The collecting drawer of a pool robot needs a front that frames the water's mouth, serves as its handle and comes off without tools for emptying. Datum: x forward, y to port, z up from the soles, in mm.

- Basket collar: 237 x 86 outside, corner radius 9, wall 2, centred at z 73.5, rim at x 180, narrowing aft by 0.6° a side. Its roof has two windows, x 159 to 167, 12 wide, at y ±65. Below, a springy loop 22 wide reaches 16 ahead of the rim, its underside at z 30.6, 1.5 thick at the rim and 1.3 at its end; its eye is 13 wide and ends at x 191.
- Flap: hinged across the mouth at x 176, z 41.5, on 4.4 pins that end at y ±116. The flap is ±113.8 wide at the pins. It snaps in from behind and stays with the front.
- Robot's face: x 200, its opening at least 0.4 larger than the collar all round.

Water stands at z 73. The drawer needs a pull of about 20 N. 50,000 a year.

The hooks bend each time someone empties the basket, and polypropylene takes that repeatedly. It is moulded with four slides for the undercuts.

The mouth is 213 x 64.5 mm with its sill at z 43, 30 under the surface. A lip in the middle of the sill, 5 mm high and 66 wide at its crest, gives the fingers a hold.

A sleeve reaches 6 mm into the collar with 0.25 mm of play and carries the weight. Two tongues run on from its top and end in ramped hooks that stand 0.8 mm into the collar's windows. Below, a barb sits in the eye of the loop. There is a finger pocket at each side, 22 mm wide, for pulling the loop down.

Each flap pin lies in a slot 4.7 mm high. A barb narrows the way in by 0.8, to 3.9, so the 4.4 pin has to snap past. A slit above frees a jaw 1.6 mm thick, which gives way as the pin goes in.

The part in CadQuery (millimetres):

```python
"""Drawer front. The mouth's frame and the basket's lid; its raised lip is the drawer's handle. With the basket's loop pulled down it swings or pulls off, weir and all."""

import math
import cadquery as cq

SKIN = 2.5
DRAFT = 1
LEAST_DRAFT = 0.6
DRAWER_Z, DRAWER_FACE, COLLAR_X = 73.5, 200.5, (145, 180)
DRAWER = (118.5, 43, 9)
COLLAR_WALL = 2
MOUTH, MOUTH_LIP, MOUTH_END = (106.5, 43, 107.5), (38, 33, 48), 178.4  # half width, sill, top; the pull's foot, top and height
SLEEVE_END, HOOK_Y, HOOK_X, HOOK_W = 174, 65, 163, 10
LOOP, LOOP_EYE = (16, 22), (11, 13)  # the latch of the drawer's front: length and width, and those of its eye
FINGER_POCKET = (185, 198, 8, 30, 38.5)  # beside the latch: from x, to x, from y, to y, up to z
WEIR_X = 176
WEIR_Z = 41.5
WEIR_HALF_W = 112
WEIR_PIN = 4.4
WEIR_BARB = 0.8
WEIR_JAW = (1.6, 186)


def rise(length, degrees=DRAFT):
    return abs(length) * math.tan(math.radians(degrees))


def inset(corners, by):
    """The same outline, moved inward."""
    u0, u1, v0, v1, radius = corners
    return u0 + by, u1 - by, v0 + by, v1 - by, radius - by if radius else 0


def rect(u0, u1, v0, v1, radius=0):
    return u0, u1, v0, v1, radius


def outline(corners, level=0):
    """A rectangle at that level of its workplane, rounded where it has a radius."""
    u0, u1, v0, v1, radius = corners
    sketch = cq.Sketch().push([((u0 + u1) / 2, (v0 + v1) / 2)]).rect(u1 - u0, v1 - v0).reset()
    if radius:
        sketch = sketch.vertices().fillet(radius).reset()
    return sketch.moved(cq.Location(cq.Vector(0, 0, level)))


def drafted(corners, plane, start, end, draft=DRAFT):
    """The outline at start, carried to end; it narrows by the draft on its way."""
    narrowed = inset(corners, rise(end - start, draft))
    return cq.Workplane(plane).placeSketch(outline(corners, start), outline(narrowed, end)).loft(ruled=True)


def block(x0, x1, y0, y1, z0, z1):
    return cq.Workplane("XY").box(x1 - x0, y1 - y0, z1 - z0, centered=False).translate((x0, y0, z0))


def pair(shape):
    """A port feature, and the same to starboard."""
    return shape.mirror("XZ", union=True)


def drawer_outline(size, smaller=0):
    half_w, half_h, radius = size
    return inset(rect(-half_w, half_w, DRAWER_Z - half_h, DRAWER_Z + half_h, radius), smaller)


def mouth_opening():
    half, sill, top = MOUTH
    foot, crest, high = MOUTH_LIP
    return (
        cq.Workplane("YZ", origin=(DRAWER_FACE - SKIN, 0, 0))
        .polyline([(crest, high), (foot, sill), (half, sill), (half, top),
                   (-half, top), (-half, sill), (-foot, sill), (-crest, high)])
        .close()
        .extrude(SKIN)
        .edges("|X and (<Y or >Y)")
        .fillet(2)
    )


def sleeve_room():
    return drafted(drawer_outline(DRAWER, 4.4), "YZ", DRAWER_FACE - SKIN, HOOK_X - 5, -0.55)


def pivot_slots():
    """To port: the slot in which a pivot of the weir snaps past a barb, and the two slits that free the barb's jaw."""
    reach, mouth, (thick, root) = WEIR_PIN / 2 + 0.15, SLEEVE_END - 6, WEIR_JAW
    low, high, tip = WEIR_Z - reach, WEIR_Z + reach, WEIR_X - math.sqrt(reach ** 2 - (reach - WEIR_BARB) ** 2)
    y0, y1 = WEIR_HALF_W + 1.5, DRAWER[0] + 2
    slot = (
        cq.Workplane("XZ", origin=(0, y0, 0))
        .moveTo(mouth, low)
        .lineTo(WEIR_X + reach - 2.3, low)
        .tangentArcPoint((WEIR_X + reach, low + 2.3), relative=False)
        .lineTo(WEIR_X + reach, high - 1)
        .lineTo(root, high - 1)
        .lineTo(root, high)
        .lineTo(WEIR_X - 0.7, high)
        .lineTo(tip, high - WEIR_BARB)
        .lineTo(tip - 2.6, high)
        .lineTo(mouth, high)
        .close()
        .extrude(y0 - y1)
    )
    return slot.union(block(mouth, root, y0, y1, high + thick, high + thick + 1.5))


def finger_pockets():
    *span, top = FINGER_POCKET
    return pair(drafted(rect(*span, 2), "XY", DRAWER_Z - DRAWER[1] - 1, top))


top, bottom, rim = DRAWER_Z + DRAWER[1] - COLLAR_WALL, DRAWER_Z - DRAWER[1], COLLAR_X[1]
front = drafted(drawer_outline(DRAWER), "YZ", DRAWER_FACE, rim, LEAST_DRAFT).faces(">X").edges().fillet(1)

# a short sleeve with a lead-in; it runs on as two tongues for the hooks and two cheeks for the weir
sleeve = drafted(drawer_outline(DRAWER, COLLAR_WALL + 0.25), "YZ", rim, HOOK_X - 3, LEAST_DRAFT)
lead_in = (
    cq.Workplane("YZ")
    .placeSketch(*[outline(drawer_outline(DRAWER, COLLAR_WALL + by), x)
                   for x, by in ((rim, 0.25), (SLEEVE_END + 2, 0.3), (SLEEVE_END, 1))])
    .loft(ruled=True)
)
tongue = sleeve.intersect(
    drafted(rect(HOOK_Y - HOOK_W / 2, HOOK_Y + HOOK_W / 2, top - 5, top + 1), "YZ", rim, HOOK_X - 3)
)
cheek = sleeve.intersect(
    drafted(rect(WEIR_HALF_W, DRAWER[0], WEIR_Z - 5, WEIR_Z + WEIR_PIN / 2 + WEIR_JAW[0] + 1), "YZ", rim, WEIR_X - 5)
)
front = (
    front.union(lead_in)
    .cut(pair(block(SLEEVE_END - 1, rim, HOOK_Y - HOOK_W / 2 - 1.5, HOOK_Y + HOOK_W / 2 + 1.5, top - 5, top + 1)))
    .union(pair(tongue))
    .union(pair(cheek))
    .cut(sleeve_room())
)

front = (
    front.union(drafted(rect(-MOUTH[0] - 2, MOUTH[0] + 2, MOUTH[1] - 2, MOUTH[2] + 2, 3), "YZ", DRAWER_FACE - 1, MOUTH_END, LEAST_DRAFT))
    .cut(mouth_opening())
    .cut(drafted(rect(-MOUTH[0], MOUTH[0], MOUTH[1], MOUTH[2], 2), "YZ", DRAWER_FACE - SKIN, MOUTH_END, -LEAST_DRAFT))
    .cut(pair(pivot_slots()))
)

# two ramped hooks on top; below, a barb in the bed of the basket's loop, and a pocket for a finger at each side
x0, _, y0, y1, _ = FINGER_POCKET
hook = (
    cq.Workplane("XZ", origin=(0, HOOK_Y - HOOK_W / 2 + 0.5, 0))
    .polyline([(HOOK_X - 3, top - 0.9), (HOOK_X + 4.6, top - 0.9), (HOOK_X + 3.1, top + 0.65), (HOOK_X + 1.5, top + 0.65)])
    .close()
    .extrude(1 - HOOK_W)
)
barb_x = rim + LOOP_EYE[0] - 0.15
barb = (
    cq.Workplane("XZ")
    .polyline([(rim + 3, bottom + 2.5), (barb_x, bottom + 2.5), (barb_x, bottom + 0.4), (barb_x - 2, bottom + 0.4)])
    .close()
    .extrude(LOOP_EYE[1] / 2 - 1, both=True)
)
front = (
    front.union(pair(drafted(rect(y0 - 2, y1 + 2, bottom + 3, MOUTH[1] - 1), "YZ", DRAWER_FACE - 1, x0 - 2, LEAST_DRAFT)))
    .cut(block(rim, rim + LOOP[0] + 0.4, -LOOP[1] / 2 - 0.4, LOOP[1] / 2 + 0.4, bottom - 1, bottom + COLLAR_WALL + 0.25))
    .cut(finger_pockets())
    .union(pair(hook))
    .union(barb)
)

result = front
```
